- Closes the foot of a kettle's body, stands on the hob and takes up the heat, from induction too.
- Datum: the hob's surface and the kettle's axis.
- The body's wall is 0.5 mm sheet, 182 mm across outside. It ends in a hook turned outward and up: 184 mm across, from 1.0 to 3.25 mm high.
- The joint must hold boiling water for years and bear steam at 3 kPa.
- Hob zones are 145 to 180 mm across. The kettle must not rock on flat glass, cold or hot.
- Up to 2.7 kg of water rests on it.
- The whole kettle may weigh only 750 g, so a few hundred grams here are too many.
- Needed: 100,000 a year.

Induction needs a magnetic steel, and water a stainless one, so the floor is 430. One pressed sheet of 0.5 mm does the whole job; a thick clad disc would cost too much of the mass.

The rim rolls up, over the body's hook and down behind it. The hooks overlap by 1.5 mm, over sealing compound. The finished seam is 185 mm across and stays 0.5 mm above the hob, so it never carries the kettle.

Just inside it, a groove about 5 mm high takes the chuck that backs the seaming rollers.

The kettle stands on a flat ring 160 to 168 mm across. Inside the ring the floor is dished 1 mm upward, because a floor that bulged down would rock. Three ring beads, 7 mm wide and about 1.6 mm high, stiffen the thin sheet against water and steam.

The model, in OpenSCAD:

```openscad
// Bottom.

$fn = 96;
REVOLVE_FN = 360;

BODY_R = 91;
SEAM_LOW = 0.5;
SEAM_TOP = 4;
BODY_T = 0.5;
// for hob zones of 145 to 180; water and 3 kPa take 0.4 off the dish
HOB_R = 85;
HOB_RING = 6;
HOB_DISH = 1;
// rings that stiffen it, before rounding
BEADS = [20, 40, 60];
BEAD_W = 7;
BEAD_PEAK = 2.1;
BEAD_BEND = 3;
// the groove that takes the seaming chuck, before rounding
GROOVE_PEAK = 10;
GROOVE_BEND = 1.5;

function polar(length, angle) = length * [cos(angle), sin(angle)];

// A line through points, with rounded corners: its first heading and its tangent stretches.
function corners(points, radius) =
    let (
        legs = [for (i = [0 : len(points) - 2]) points[i + 1] - points[i]],
        headings = [for (leg = legs) atan2(leg.y, leg.x)],
        bends = [for (i = [0 : len(legs) - 2]) headings[i + 1] - headings[i]],
        trims = [0, for (i = [0 : len(bends) - 1]) radius[i] * tan(abs(bends[i]) / 2), 0]
    )
    [headings[0], [
        for (i = [0 : len(legs) - 1])
            let (straight = norm(legs[i]) - trims[i] - trims[i + 1])
            each i < len(bends) ? [straight, [radius[i], bends[i]]] : [straight]
    ]];

// The points [x, z, heading] along one stretch, without its start.
function stretch(from, step) =
    let (at = [from[0], from[1]], heading = from[2])
    is_num(step)
        ? let (end = at + polar(step, heading)) [[end.x, end.y, heading]]
        : let (
            bend = step[1],
            reach = sign(bend) * step[0],
            centre = at + polar(reach, heading + 90),
            n = max(4, ceil($fn * abs(bend) / 360))
        )
        [for (i = [1 : n])
            let (a = heading + bend * i / n, p = centre + polar(reach, a - 90))
            [p.x, p.y, a]];

function stretches(from, steps, i = 0) =
    i == len(steps) ? [] :
    let (points = stretch(from, steps[i]))
    concat(points, stretches(points[len(points) - 1], steps, i + 1));

// The section of a sheet whose metal lies to the left of a line of tangent stretches:
// a number runs straight on; [radius, degrees] bends, to the left if positive.
function sheet_section(start, heading, steps, thickness) =
    let (
        first = [start.x, start.y, heading],
        line = concat([first], stretches(first, steps))
    )
    [
        for (p = line) [p[0], p[1]],
        for (i = [len(line) - 1 : -1 : 0])
            [line[i][0], line[i][1]] + polar(thickness, line[i][2] + 90)
    ];

FOLD_LOW = SEAM_LOW + 2.5 * BODY_T;
FOLD_TOP = SEAM_TOP - 1.5 * BODY_T;

// The bottom's underside: from its middle over the beads, the hob ring and the chuck's groove to the seam.
ring = HOB_R - HOB_RING;
chuck = BODY_R - 2 * BODY_T;
bead = [[-BEAD_W / 2, 0], [0, BEAD_PEAK], [BEAD_W / 2, 0]];
beads = [
    for (r = BEADS, b = bead)
        [r + b.x, HOB_DISH * (1 - pow((r + b.x) / ring, 2)) + b.y]
];
floor_line = corners(
    concat([[0, HOB_DISH]], beads,
           [[ring, 0], [HOB_R, 0], [chuck, GROOVE_PEAK], [chuck, FOLD_LOW]]),
    concat([for (b = beads) BEAD_BEND], [100, GROOVE_BEND + BODY_T, GROOVE_BEND])
);
lap = FOLD_TOP - FOLD_LOW;
seam = [[2.5 * BODY_T, 180], lap, [1.5 * BODY_T, 180], lap];

section = sheet_section([0, HOB_DISH], floor_line[0], concat(floor_line[1], seam), BODY_T);

rotate_extrude($fn = REVOLVE_FN)
    polygon(section);
```
